In a precision rate table, a vertical steel spindle of 50 mm diameter runs in two matched angular contact bearings, 50 x 80 x 16, and this part holds their inner rings apart. From the spindle's shoulder the two bearings and the gap between them take up 48 mm; the rings need an abutment of up to 58 mm diameter, and a steel ring of 72 mm bore, which parts the outer rings, stands round this part. A locknut clamps the stack with up to 10 kN, and any difference in length between the two parting rings changes the 180 N preload; 40 are needed a year, for a clean laboratory.

Length is everything here. Two 16 mm bearings in 48 mm leave 16 mm for the ring, and its end faces are ground in one pass with those of the outer ring. When both are equally long, the locknut closes the bearings to the preload they were matched for, and nobody has to measure it.

I turn it from 42CrMo4, a steel that expands with the spindle. The bore is 50.1, so it slides over the seat and leaves the locating to the bearings. The outside is 58, the full abutment, and stays 7 mm clear of the outer ring. All edges have 0.5 mm chamfers, so no burr can hold a face off. With the bearings' own corners of 1 mm, that leaves about 430 mm² of contact: 10 kN gives 23 MPa, far too little to mark hardened bearing rings.

The model, in build123d:

```python
"""Spindle spacer. Ground in one pass with the ring that parts the outer rings: at equal lengths the locknut closes the matched bearings to their own preload."""

from build123d import *

LEAD_IN = 0.5                   # chamfer on turned edges
BIG_BEARING = (50, 80, 16)      # 7010 angular contact, ISO 15, a pair back to back
BIG_SHOULDERS = (58, 72)        # abutments of its inner and outer ring
BIG_SPACER = 16


def four(x, y):
    return [(x, y), (-x, y), (-x, -y), (x, -y)]


def stepped(outside, inside=(), edge=LEAD_IN):
    """Half section of a turned piece from (diameter, from, to) steps, with its outside corners chamfered."""
    with BuildSketch(Plane.XZ) as half:
        for steps, mode in ((outside, Mode.ADD), (inside, Mode.SUBTRACT)):
            for d, start, end in steps:
                with Locations((0, start)):
                    Rectangle(d / 2, end - start, align=Align.MIN, mode=mode)
        metal = lambda v: sum(half.face().is_inside((v.X + x, v.Y + y)) for x, y in four(0.1, 0.1))
        if edge:
            chamfer([v for v in half.vertices() if v.X > 0 and metal(v) == 1], edge)
    return half.sketch


def ring(inside, outside, start, end, edge=LEAD_IN):
    return stepped([(outside, start, end)], [(inside, start, end)], edge)


inside = BIG_BEARING[0] + 0.1
outside = BIG_SHOULDERS[0]
length = BIG_SPACER

with BuildPart() as sleeve:
    revolve(ring(inside, outside, 0, length), Axis.Z)

result = sleeve.part
```
